To change the worn parts of a plasma torch, the user unscrews a brass liner by hand, with up to 2 N m, and this part is the grip round that liner, which also keeps fingers off the brass, as it carries the pilot current. The liner is a plain cylinder of 25 mm diameter that rises 18.5 mm from a 27 mm shoulder; the end of the torch's fixed barrel, 32 mm across, lies 19 mm above the shoulder, and a 30 mm nut is screwed up against the grip from below. Hot spatter flies close by, and the need is 500 a year.

A grip that insulates and sits near hot spatter shouldn't soften, so it is phenolic laminate, a thermoset. It is a plain ring, turned and bored from rod, with the flutes milled.

- **Bore:** 25.1 mm, for 0.05 mm of glue round the liner. The joint carries the hand's torque easily: 2,000 / 12.5 = 160 N over π × 25 × 18.5 = 1,453 mm² is 0.11 MPa.
- **Length:** 18.5 mm. It stands on the shoulder, covers the whole cylinder, and stays 0.5 mm clear of the fixed barrel, so it turns freely.
- **Outside:** 30 mm, level with the nut below it and 1 mm inside the barrel's edge all round.
- **Grip:** twelve flutes, about 4 mm wide and 0.7 mm deep, give the fingers edges to turn by. They leave 1.75 mm of wall. The upper 6.5 mm is plain.

CAD program (build123d, mm):

```python
"""Retaining cap. z counts up from the tip of the torch's nozzle: the liner's shoulder lies at z = 29, the barrel's end at z = 48."""

from build123d import *

CUT = Mode.SUBTRACT
BARREL_Z = 48
GLUE = 0.05
CAP_D = 30
CAP_Z = 29
CAP_TOP = BARREL_Z - 0.5
LINER_D = 25
FLUTE_N, FLUTE_D, FLUTE_AT, FLUTE_TOP = 12, 8, 18.3, 41  # the cap's grip


def boss(d, z0, z1, places=((0, 0, 0),), mode=Mode.ADD):
    with Locations(*places), Locations((0, 0, (z0 + z1) / 2)):
        Cylinder(d / 2, abs(z1 - z0), mode=mode)


with BuildPart() as cap:
    boss(CAP_D, CAP_Z, CAP_TOP)
    boss(LINER_D + 2 * GLUE, CAP_Z, CAP_TOP, mode=CUT)
    with PolarLocations(FLUTE_AT, FLUTE_N):
        boss(FLUTE_D, CAP_Z, FLUTE_TOP, mode=CUT)

result = cap.part
```
